Design the hub that carries a track sprocket on a hydraulic wheel motor; 300 are needed a year. Distances run inward from the track's middle plane, toward the chassis. The motor sits in a fixed sleeve, 112 mm outside, whose floor is at 25 with screw heads up to 35. Its shaft points inward: a 1:10 taper, 35 mm at its large end at 38, with a 6 mm key and an M12 thread in its end. The sprocket is 15 thick, centred on the middle plane, with a 128.3 bore and eight 9 mm holes on a 148 circle. Track lugs pass at radius 89, and the chassis wall is at 80; the shaft's screw and washer take 9 of that. The motor gives up to 325 N m, with shocks from rubble.

The sprocket runs round the motor's sleeve and the shaft ends inward of it, so the hub becomes a cup that reaches back over the motor's sleeve. I turn it from 42CrMo4, with the taper and the sprocket's spigot cut in one chucking so that they run true to each other.

The floor starts at 38, 3 mm behind the screw heads, and is 12 thick. The taper bore runs on to 68; with the 9 mm washer that leaves 3 to the chassis wall. The cup's bore of 122 clears the sleeve by 5 all round, and its outside of 166 stays 6 inside the track's lugs.

A 128 spigot centres the sprocket. Eight M8 threads hold it, each with 325 / (8 × 0.074) = 550 N from the drive, so a worn sprocket is replaced and the drum is kept. The keyway is broached right through the hub.

The part in build123d (millimetres):

```python
"""Sprocket drum."""

import math
from functools import cache
from build123d import *

SPROCKET_PCD = 148
HUB_D = 35
HUB_TAPER = 1 / 10
HUB_KEY_W = 6
HUB_KEYWAY_TO = 19.5
SPROCKET_SPIGOT = 128
PITCH = {3: 0.5, 4: 0.7, 5: 0.8, 6: 1, 8: 1.25, 10: 1.5, 12: 1.75, 16: 2}
CUT = Mode.SUBTRACT


def along(origin, angle, ahead, left=0, *radius):
    """The point so far ahead of origin at an angle, and so far to the left of that line."""
    c, s = math.cos(math.radians(angle)), math.sin(math.radians(angle))
    return (origin[0] + ahead * c - left * s, origin[1] + ahead * s + left * c, *radius)


def heading(a, b):
    return math.degrees(math.atan2(b[1] - a[1], b[0] - a[0]))


def contour(*corners):
    """A face inside corners, anticlockwise: (x, y) is sharp, (x, y, r) rounded, and (x, y, 0, r) wraps round a circle."""
    corners = [(*c, 0, 0)[:4] for c in corners]
    lines = []
    for a, b in zip(corners, corners[1:] + corners[:1]):
        out = heading(a, b) - math.degrees(math.acos((a[3] - b[3]) / math.dist(a[:2], b[:2])))
        lines.append((along(a, out, a[3]), along(b, out, b[3]), out + 90))
    bends = []
    for corner, (_, arrive, way_in), (leave, _, way_out) in zip(corners, lines[-1:] + lines, lines):
        turn = (way_out - way_in + 180) % 360 - 180
        if corner[3]:
            bends.append((arrive, along(corner, way_in - 90 + turn % 360 / 2, corner[3]), leave))
        elif corner[2]:
            back, r = corner[2] * abs(math.tan(math.radians(turn / 2))), math.copysign(corner[2], turn)
            crown = along(along(corner, way_in, -back, r), way_in + turn / 2, 0, -r)
            bends.append((along(corner, way_in, -back), crown, along(corner, way_out, back)))
        else:
            bends.append((corner[:2],))
    edges = [Edge.make_three_point_arc(*bend) for bend in bends if len(bend) == 3]
    edges += [Edge.make_line(a[-1], b[0]) for a, b in zip(bends, bends[1:] + bends[:1])]
    face = Face(Wire(edges))
    return face if face.normal_at().Z > 0 else -face


def circle_of(d, count, start=0, centre=(0, 0)):
    return [along(centre, start + 360 * k / count, d / 2) for k in range(count)]


def window(x0, y0, x1, y1, r=0):
    return contour((x0, y0, r), (x1, y0, r), (x1, y1, r), (x0, y1, r))


def drilling(at, way, d, depth, tap=0, tap_depth=0):
    """What a 118 degree drill takes out, and the thread tapped in its mouth."""
    mouth = [(0, 0), (tap / 2, 0), (tap / 2, tap_depth), (d / 2, tap_depth)] if tap else [(0, 0), (d / 2, 0)]
    section = Plane.XZ * contour(*mouth, (d / 2, depth), (0, depth + 0.3 * d))
    return Plane(at, z_dir=way) * Solid.revolve(section, 360, Axis.Z)


def tapped(at, way, size, depth):
    """The sizes of a blind hole with a coarse thread, for drilling()."""
    return at, way, round(size - PITCH[size] + 0.01, 1), depth + 3 * PITCH[size], size, depth


DRUM_END, DRUM_FLOOR, SPROCKET_T = -68, -38, 15
DRUM_DRILLINGS = [tapped((*c, -SPROCKET_T / 2), (0, 0, -1), 8, 18) for c in circle_of(SPROCKET_PCD, 8)]


@cache
def make_sprocket_drum():
    """An M12 screw draws it onto the motor's taper, which then holds 530 N m without its key. It reaches back over the sleeve and centres the sprocket.
    Zero is the track's middle plane, and z runs outward: the brief's distances inward are negative here"""
    face, spigot, small = -SPROCKET_T / 2, SPROCKET_SPIGOT / 2, (HUB_D - HUB_TAPER * (DRUM_FLOOR - DRUM_END)) / 2
    with BuildPart() as drum:
        with BuildSketch(Plane.XZ):
            add(contour((small, DRUM_END), (30, DRUM_END), (34, -50), (78, -50), (83, -45), (83, face), (spigot, face), (spigot, -0.5), (spigot - 0.5, 0), (61, 0), (61, DRUM_FLOOR), (HUB_D / 2, DRUM_FLOOR)))
        revolve(axis=Axis.Z)
        with BuildSketch():
            add(window(0, -HUB_KEY_W / 2, HUB_KEYWAY_TO, HUB_KEY_W / 2))
        extrude(amount=DRUM_END, mode=CUT)
        add([drilling(*hole) for hole in DRUM_DRILLINGS], mode=CUT)
    return drum.part


result = make_sprocket_drum()
```
